Holds 35 L of pesticide in a spraying drone. Datum: on the ground under the aircraft's centre; x left, y rearward, z up, in mm.

- Hangs between two beams with inner faces at x = ±165. They slope down rearward.
- Rests on four level pads, 20 x 46 mm, at (±177.5, -79, 554) and (±177.5, 54, 523), each with two M5 screws 32 mm apart along y. Landing: 190 N each.
- Front limit: y = -154, above z = 560 y = -161. Rear limit: a battery face leaning from y = 131 at z = 288 to y = 101 at z = 553.
- Outlet: level, at (0, -24, 162), 20 mm bore, O-ring of 28 mm bore, four M5 screws at ±21, ±19.
- Filler: 150 mm neck for a cap with four bayonet ledges, lip below z = 740.
- No screw hole may reach the liquid. Level visible from both sides.
- 500 a year.

The tank is a large hollow shape with undercuts, at only 500 a year. Rotomoulding makes it in one piece with a cheap mould, and HDPE resists pesticide and shows the level through its wall, 3.5 mm thick.

Between the beams the body is 324 mm wide, 3 mm clear a side. Above them it widens to 410 mm. These shoulders gain volume and rest on the pads; their underside steps from one level seat to the next, since the beams slope. I estimate 35.3 L to the lip, so 35 L fills it to the brim.

The back leans with the battery. Two flutes stiffen it and one runs over the crown. A scale with marks at 5, 10 and 15 L is sunk in each side.

Twelve blind pockets, 11.5 mm deep, take heat-set inserts, with the wall closed behind them. The bayonet lugs are hollow beads wide enough for the powder to fill. The outlet is spot faced, so that the O-ring does not cross the parting line. The neck leans 15° to the side for pouring.

The part in CadQuery (millimetres):

```python
"""Tank."""

import math
import cadquery as cq

FRAME_PITCH = 6.4  # degrees by which the frames at the beams' ends lean forward
FRONT_AT, REAR_AT = (0, -295, 538), (0, 280, 417)
SIDE_H = 50
SIDE_W = 25
SIDE_X = 165
FLANGE_X = SIDE_W / 2  # the screws in a side beam's top wall
LUG_MID = 54
TANK_WALL, TANK_MID, TANK_FLOOR = 3.5, -20, 162
TANK_LOWER = [(z, -a, a, y0, y1, n, TANK_MID) for z, a, y0, y1, n in [
    (TANK_FLOOR, 50, -76, 26, 3.4), (180, 84, -112, 38, 4.4), (212, 125, -139, 55, 5.2), (270, 153, -149, 85, 7), (340, 162, -151, 96, 9), (440, 162, -151, 96, 9), (515, 162, -149, 81, 9), (590, 162, -145, 74, 8)]]
TANK_UPPER = [(z, -a, a, y0, y1, n, TANK_MID) for z, a, y0, y1, n in [  # the back leans with the battery, 12 clear of it
    (455, 205, -159, 97, 9), (540, 205, -159, 90, 9), (598, 203, -159, 84, 8.5), (638, 180, -158, 79, 7), (670, 134, -149, 70, 5.4), (688, 92, -126, 50, 4.4)]]
TANK_FLUTE, BACK_FLUTES, CROWN_FLUTE = (25, 5), (-52, 52), 45  # radius and depth, and where they lie across
SCALE_Y, SCALE_TICKS = -80, (280, 350, 418)  # at 5, 10 and 15 litres
NECK_AT = (-97, TANK_MID, 712)
NECK_TILT = 15
NECK_D = 150
NECK_L = 110
FILLER_D = 122
BAYONET_W = 30
BAYONET_OUT = 4
BAYONET_Z = (-19, -5.5)
SUMP_Y, SUMP_D, SUMP_SEAT, SUMP_SCREWS = -24, 20, (42, 0.5), [(x, y) for x in (-21, 21) for y in (-19, 19)]
INSERT_D = 6.4
INSERT_POCKET = 11.5
CELL_Y = -14
CELL_H = 10
CELL_STUDS = [(-69, 21), (69, 28)]
SHOE = (20, 46, 4)
SHOE_PITCH = 32


def point(frame, x=0, y=0, z=0):
    return cq.Vector(*(frame * cq.Location((x, y, z))).toTuple()[0])


def spin(angle):
    return cq.Location((0, 0, 0), (0, 0, angle))


FRONT = cq.Location(FRONT_AT, (FRAME_PITCH, 0, 0))
REAR = cq.Location(REAR_AT, (FRAME_PITCH, 0, 0)) * spin(180)
OVER = cq.Location((0, 0, 0), (0, 180, 0))
SIDE_RUN = point(REAR, 0, LUG_MID) - point(FRONT, 0, LUG_MID)
SIDE_SLOPE = math.degrees(math.atan2(SIDE_RUN.z, SIDE_RUN.y))
SIDES = cq.Location(point(FRONT, 0, LUG_MID) + SIDE_RUN * 0.5, (SIDE_SLOPE, 0, 0))  # midway between the side beams, y along them
SUMP = cq.Location((0, SUMP_Y, TANK_FLOOR))  # the outlet, in the tank's floor
CELLS = [SIDES * cq.Location((side * (SIDE_X + FLANGE_X), CELL_Y, SIDE_H / 2)) for side in (1, -1)]
SHOES = [cq.Location(point(cell, 0, y, CELL_H / 2) + cq.Vector(0, 0, height + SHOE[2])) * OVER for cell in CELLS for y, height in CELL_STUDS]  # under the tank's shoulders, z down
NECK = cq.Location(NECK_AT, (0, -NECK_TILT, 0))


def outline(corners):
    """A sketch from corners (x, y) or (x, y, radius)."""
    points = [c[:2] for c in corners]
    sketch = cq.Sketch().polygon([*points, points[0]])
    for x, y, radius in (c for c in corners if len(c) > 2):
        sketch = sketch.vertices(cq.selectors.NearestToPointSelector((x, y, 0))).fillet(radius).reset()
    return sketch


def prism(corners, start, end, plane="XY"):
    return cq.Workplane(plane).workplane(offset=start).placeSketch(outline(corners)).extrude(end - start)


def turned(corners):
    """A solid of revolution about z from corners (r, z) or (r, z, radius)."""
    return cq.Workplane("XZ").placeSketch(outline(corners)).revolve(360, (0, 0, 0), (0, 1, 0))


def placed(part, places):
    """Copies of a part, one at each place."""
    return cq.Workplane(obj=cq.Compound.makeCompound([s.moved(place) for place in places for s in part.solids().vals()]))


def both_sides(corners):
    return corners + [(-c[0], *c[1:]) for c in reversed(corners)]


SPANS = 20


def section(x, y0, y1, z0, z1, n, mid, slope):
    """The outline across X at x: y0 to y1 wide at height mid, z0 to z1 high. n: 2 an ellipse, 3 full, 6 nearly square; (above, below) if they differ. Both halves lean in from mid by slope, the draft."""
    y, half, edges = (y0 + y1) / 2, (y1 - y0) / 2, []
    for high, power in zip((z1 - mid, z0 - mid), n if isinstance(n, tuple) else (n, n)):
        lean = min(slope * abs(high), 0.6 * half)
        turns = [k * math.pi / 400 for k in range(401)]
        rise = [abs(math.sin(t)) ** (2 / power) if 0 < k < 400 else 0 for k, t in enumerate(turns)]
        fine = [cq.Vector(x, y + (half - lean * r) * math.copysign(abs(math.cos(t)) ** (2 / power), math.cos(t)), mid + high * r) for t, r in zip(turns, rise)]
        run = [0]
        for a, b in zip(fine, fine[1:]):
            run.append(run[-1] + (b - a).Length)
        points = [fine[0]]
        for k in range(1, SPANS):
            s = run[-1] * k / SPANS
            i = sum(length <= s for length in run) - 1
            points.append(fine[i] + (fine[i + 1] - fine[i]) * ((s - run[i]) / (run[i + 1] - run[i])))
        points.append(fine[-1])
        ways = [cq.Vector(0, -lean, way * high).normalized() * (run[-1] / SPANS) for way in (1, -1)]
        edges.append(cq.Edge.makeSpline(points, tangents=ways, parameters=list(range(SPANS + 1)), scale=False))
    return cq.Wire.assembleEdges(edges)


def even(rows):
    """Rows at even steps, on curves that pass through the given ones and never overshoot them: a loft through uneven sections bulges."""
    flat = [(*r[:5], *(r[5] if isinstance(r[5], tuple) else (r[5], r[5])), r[6]) for r in rows]
    steps = [math.hypot(b[0] - a[0], max(abs(v - u) for u, v in zip(a[1:5], b[1:5]))) for a, b in zip(flat, flat[1:])]
    rates = [[(v - u) / h for u, v in zip(a, b)] for a, b, h in zip(flat, flat[1:], steps)]
    slopes = [rates[0], *([2 * p * q / (p + q) if p * q > 0 else 0 for p, q in zip(a, b)] for a, b in zip(rates, rates[1:])), rates[-1]]
    out, count = [], min(max(round(sum(steps) / 15), 20), 40)
    for i in range(count):
        s, k = i * sum(steps) / (count - 1), 0
        while k < len(steps) - 1 and s > steps[k]:
            s, k = s - steps[k], k + 1
        t, h = s / steps[k], steps[k]
        r = [(1 + 2 * t) * (1 - t) ** 2 * a + t * (1 - t) ** 2 * h * p + t * t * (3 - 2 * t) * b + t * t * (t - 1) * h * q for a, b, p, q in zip(flat[k], flat[k + 1], slopes[k], slopes[k + 1])]
        out.append((*r[:5], (r[5], r[6]), r[7]))
    return out


def body(rows, wall=0, draft=2):
    """A smooth upright solid through rows; with wall, the room inside it."""
    rows, inner = even(rows), []
    half = lambda row: (row[2] - row[1] + row[4] - row[3]) / 4
    corner = lambda row: half(row) * 2 ** (-1 / row[5][0])
    for k, row in enumerate(rows):
        a, b = rows[max(k - 1, 0)], rows[min(k + 1, len(rows) - 1)]
        sides = (row[0], *(row[i] + wall * math.hypot(1, (b[i] - a[i]) / (b[0] - a[0])) * (1 if i % 2 else -1) for i in range(1, 5)))
        inset = wall * math.hypot(math.sqrt(0.5), (corner(b) - corner(a)) / (b[0] - a[0]))  # keeps the wall even in the corners
        inner.append((*sides, -1 / math.log2((corner(row) - inset) / half(sides)), row[6]))
    upright = cq.Location(cq.Plane.named("ZX"))
    return cq.Workplane(obj=cq.Solid.makeLoft([section(*row, math.tan(math.radians(draft))).moved(upright) for row in inner]))


def tank_shoulders(wall):
    """Their underside steps up with the side beams, from one level seat to the next."""
    (high, low), step = (point(shoe).z + wall for shoe in SHOES[:2]), TANK_MID + 0.44 * wall
    form = body(TANK_UPPER, wall).cut(
        prism([(130, low), (step - 8, low, 14 - wall), (step - 30, high, 10 + wall), (-118, high, 30), (-178, high + 20), (-178, 400), (130, 400)], -250, 250, "YZ"))
    seat = [f for f in form.faces().vals() if f.geomType() != "BSPLINE" and f.Center().z < 600]
    rim = [e for e in form.edges().vals() if sum(e.isSame(other) for f in seat for other in f.Edges()) == 1]
    return form.newObject(rim).fillet(6.5 - wall).clean()


INSERTS = [*(SUMP * cq.Location((x, y, 0)) for x, y in SUMP_SCREWS), *(shoe * cq.Location((0, y * SHOE_PITCH / 2, 0)) * OVER for shoe in SHOES for y in (-1, 1))]


def tank_flutes(wall):
    """One runs over the crown, and two stiffen the back."""
    (radius, depth), top, back = TANK_FLUTE, TANK_UPPER[-1][0], TANK_LOWER[4][4]
    r, out = radius + wall, radius - depth
    arc = cq.Edge.makeThreePointArc(*(cq.Vector(CROWN_FLUTE, TANK_MID + y, top + out - drop) for y, drop in ((-160, 14), (0, 0), (160, 14))))
    crown = cq.Workplane(cq.Plane(arc.startPoint(), (1, 0, 0), arc.tangentAt(0))).circle(r).sweep(arc)
    return crown.union(cq.Workplane(origin=(0, back + out, 250)).pushPoints([(x, 0) for x in BACK_FLUTES]).circle(r).extrude(505 - 250))


def level_scale():
    """A line with its ticks, sunk in each side."""
    edge = [(SCALE_Y - y, tick + z) for tick in SCALE_TICKS for y, z in ((2, -1.5), (34, -1.5), (34, 1.5), (2, 1.5))]
    low, high = SCALE_TICKS[0] - 20, SCALE_TICKS[-1] + 50
    return prism([(SCALE_Y + 2, high), (SCALE_Y + 2, low), (SCALE_Y - 2, low), *edge, (SCALE_Y - 2, high)], -180, 180, "YZ").cut(body(TANK_LOWER, 0.5))


def tank_form(wall=0):
    """The tank's outside, or with wall its inside."""
    shoulders, lower = tank_shoulders(wall), body(TANK_LOWER, wall)
    form = shoulders.union(lower)
    # the edges where the shoulders meet the lower body
    meeting = cq.Compound.makeCompound(form.edges().vals()).cut(*shoulders.edges().vals(), *lower.edges().vals())
    form = form.newObject(meeting.Edges()).fillet(3 + wall).clean()
    if wall:
        form = form.intersect(cq.Workplane(origin=(0, 0, TANK_FLOOR + wall)).box(600, 600, TANK_UPPER[-1][0] - TANK_FLOOR - 2 * wall, centered=(True, True, False)))
    r, (seat, root) = NECK_D / 2 - wall, BAYONET_Z
    neck = turned([(0, -wall), (r, -wall, 5 - wall), (r, -NECK_L + 25), (r - 20, -NECK_L), (0, -NECK_L)])
    form = form.union(placed(neck, [NECK * spin(40)]))
    lug = [(r, seat), (r + 0.7, seat + 0.85 * wall), (r + BAYONET_OUT, seat + wall + 0.5), (r + BAYONET_OUT, seat + 6), (r, root - 1)] if wall else [(r + BAYONET_OUT, seat, 1), (r + BAYONET_OUT, seat + 7, 3), (r, root)]
    ends = [(BAYONET_W / 2 - less * wall, r + out) for less, out in ((0, -2.5), (0.8, -0.3), (1.2, BAYONET_OUT + 1))]  # the lugs are hollow beads four walls wide, which the powder follows
    bead = placed(turned([(r - 1, seat), *lug, (r - 1, root)]), [spin(40)]).intersect(prism(both_sides(ends), seat - 1, root + 1))
    form = form.union(placed(bead, [NECK * spin(a) for a in range(0, 360, 90)]))
    if not wall:
        form = form.cut(level_scale())
    return form.cut(tank_flutes(wall))


def insert_seats(wall=0):
    """Blind pockets: the wall closes over loose pins in the mould, so that no screw hole reaches the liquid."""
    r, top = INSERT_D / 2 + wall, INSERT_POCKET + wall
    return placed(turned([(0, -1), (r + 0.2 * wall, -1), (r, top, 1 + wall), (0, top)]), INSERTS)


tank = (
    tank_form()
    .cut(tank_form(TANK_WALL).cut(insert_seats(TANK_WALL)))
    .cut(insert_seats())
    .cut(cq.Workplane(origin=NECK_AT).circle(FILLER_D / 2).extrude(21, both=True))
)
for d, depth in (SUMP_SEAT, (SUMP_D, TANK_WALL + 1)):  # the spot face takes the parting line off the O-ring's seat
    tank = tank.cut(cq.Workplane(origin=(0, SUMP_Y, TANK_FLOOR)).circle(d / 2).extrude(depth))

result = tank
```
